Two of these hold a quadcopter's nose camera, one on each side of its 19 mm case. Origin at the camera's pivot, x toward the tail, y up, sizes in mm.

The decks' inner faces lie at y ±17.5, kept apart by 35.00 posts. Each deck has two slots for each plate, 2.05 wide with 0.8 corner radii: one 5.2 long centred at x 6.8, the other 4.2 long at x 31.3. The upper deck is only 2 thick.

The case has M2 threads at the pivot and 5.5 above it. The pilot tilts the camera by hand from level to at least 35 degrees up; it must stop at both ends and stay where it is set. The lens's rim reaches 13.5 forward of the pivot, its domed glass 13.8. Make 4,000 a year, the same for left and right.

The slots call for 2 mm sheet, so I rout this from phenolic laminate. Ordinary 2 mm laminate can run more than 0.1 mm over, too thick for the 2.05 mm slots, so I buy the sheet sanded to 1.90 to 2.00 mm. The plate is the same above and below its middle line, apart from the tilt slot.

Tabs 4 and 3 mm long and 2 mm high stand in the deck slots and end flush above. The body is 35.08 mm tall against 35.00 mm posts, so the decks clamp it and it cannot rattle. Small notches beside each tab clear the cutter's radius; otherwise the deck would ride on a fillet.

The pivot is a 2.2 mm hole. The upper screw runs in a curved slot of 5.5 mm radius whose ends stop the tilt at 0 and 40 degrees, and tightening both screws grips the case. The nose reaches 13.7 mm forward, about level with the lens when the camera is level. Tilted up, the lens stands a little proud. Three slots behind the camera lighten the plate.

The model, in build123d:

```python
"""Camera plate. Lies flat: x runs toward the tail, with the camera's pivot at x = -90, and y is the height above the pivot. CAMERA_Y and SIDE_VENT_Y are places along x."""

from build123d import *

SIDE_T = 2  # buy the sheet sanded to 1.90 to 2.00, to enter the decks' 2.05 slots
DECK_GAP = 35
M2_CLEAR = 2.2
CAMERA_Y = -90
CAMERA_MOST = 40
LOCK_R = 5.5  # the locking screw stands above the pivot and runs in a curved slot
TABS = [(-83.2, 4), (-58.7, 3)]  # x of the middle, length
TAB_H = 2
RELIEF = 2
SIDE_EDGE = DECK_GAP / 2 + 0.04  # the side plates stand proud of the posts, so the decks clamp them
SIDE_NOSE = [(-93, SIDE_EDGE, 4), (-103.7, 8, 6)]  # x, height above the pivot, radius
SIDE_TAIL = [(-52.5, SIDE_EDGE, 1), (-52.5, 12, 2), (-58, 5, 4)]
SIDE_VENT_Y, SIDE_VENT_L, SIDE_VENT_W, SIDE_VENT_PITCH = -72, 17, 4, 8.5


def upended(corners):
    return [(x, -y, r) for x, y, r in reversed(corners)]


def rounded(corners, plane=Plane.XY):
    """A face through corners (x, y, radius)."""
    with BuildSketch(plane, mode=Mode.PRIVATE) as sketch:
        with BuildLine():
            FilletPolyline(*[c[:2] for c in corners], radius=[c[2] for c in corners], close=True)
        make_face()
    face = sketch.sketch.face()
    return face if face.normal_at().dot(plane.z_dir) > 0 else -face


edge, end, top = SIDE_EDGE, DECK_GAP / 2 + TAB_H, []
for y, length in TABS:
    a, b = y - length / 2, y + length / 2
    top += [(a - RELIEF, edge, 0.2), (a - RELIEF, edge - 1.2, 0.9), (a, edge - 1.2, 0.9), (a, end, 0.4),
            (b, end, 0.4), (b, edge - 1.2, 0.9), (b + RELIEF, edge - 1.2, 0.9), (b + RELIEF, edge, 0.2)]
half = SIDE_NOSE[::-1] + top + SIDE_TAIL
with BuildPart() as plate:
    extrude(rounded(half + upended(half)), SIDE_T)
    with BuildSketch():
        with Locations((SIDE_VENT_Y, 0)), GridLocations(0, SIDE_VENT_PITCH, 1, 3):
            SlotOverall(SIDE_VENT_L, SIDE_VENT_W)
        with BuildLine(mode=Mode.PRIVATE):
            swing = CenterArc((CAMERA_Y, 0), LOCK_R, 89, 2 - CAMERA_MOST)
        SlotArc(swing, M2_CLEAR)
    extrude(amount=SIDE_T, mode=Mode.SUBTRACT)
    with Locations((CAMERA_Y, 0)):
        Hole(M2_CLEAR / 2)

result = plate.part
```
